On a tracked robot the plate that holds each drive motor needs bracing to the chassis. From the centre of a 60 mm square steel foot, which has a 12 mm vent there and bolts to that plate, the flat rear face of a 50 mm square cross tube (1.5 wall) lies 100 mm ahead, at right angles to the foot, and the brace should meet it 100 mm inboard. The tube spans from 14 mm below to 36 above that centre. In a loaded turn the foot is pushed sideways with 1.5 kN, either way. The foot's four M6 screws, 42 mm apart each way, go in from the brace's side and must stay reachable. So must two M6 bolts of the cross tube's end flange, 10 mm behind its rear face and 18 mm above and below that centre, whose driver comes past the brace from inboard; 200 a year, outdoors.

The two faces stand at right angles and the ends are offset equally, so the brace runs at 45 degrees and both ends take the same mitre. One saw setting cuts a length of stock tube, 141.4 mm along its middle, ready to weld.

A sideways push of 1.5 kN becomes 2.1 kN along the tube. On 135 mm² that is 16 MPa, so strength doesn't choose the section; access and welding do. The tube is 30 × 20 with the 20 mm side upright. That leaves 11 mm from its face to the screws' axes and 8 mm to the flange bolts', enough for a slim socket of 14 mm, and keeps the weld within the height of the cross tube.

The 1.5 mm wall matches the cross tube's, so neither side of the weld overheats. The 30 mm side, cut at 45 degrees, gives a 42 mm footprint on the foot.

The part in OpenSCAD (millimetres):

```openscad
// Strut. Along z, from its foot to the cross tube. It keeps skid force and the sprocket's overhang off the wall of the side beam that carries the motor plate

$fn = 96;

PORTAL_YS = [-97, 168];
CROSS_TUBE = 50;
// a tube braces each motor plate to the rear cross tube; it lies between the rows of flange bolts, which a driver still reaches
STRUT = [30, 20];
STRUT_Y = -222;
STRUT_MITRE = 45;
TUBE_WALL = 1.5;
STRUT_REACH = PORTAL_YS[0] - CROSS_TUBE / 2 - STRUT_Y;
STRUT_L = STRUT_REACH / sin(STRUT_MITRE);

module rounded_rectangle(w, h, r) {
    offset(r = r) square([w - 2 * r, h - 2 * r], center = true);
}

module box_tube(w, h) {
    difference() {
        rounded_rectangle(w, h, 2 * TUBE_WALL);
        rounded_rectangle(w - 2 * TUBE_WALL, h - 2 * TUBE_WALL, TUBE_WALL);
    }
}

// side view between the two mitres
module mitred_side() {
    x = STRUT[0];
    foot = x * tan(STRUT_MITRE);
    head = x * tan(90 - STRUT_MITRE);
    polygon([[-x, -foot], [x, foot], [x, STRUT_L - head], [-x, STRUT_L + head]]);
}

module strut() {
    intersection() {
        translate([0, 0, -STRUT[0]])
            linear_extrude(STRUT_L + 2 * STRUT[0])
                box_tube(STRUT[0], STRUT[1]);
        rotate([90, 0, 0])
            linear_extrude(2 * STRUT[1], center = true)
                mitred_side();
    }
}

strut();
```
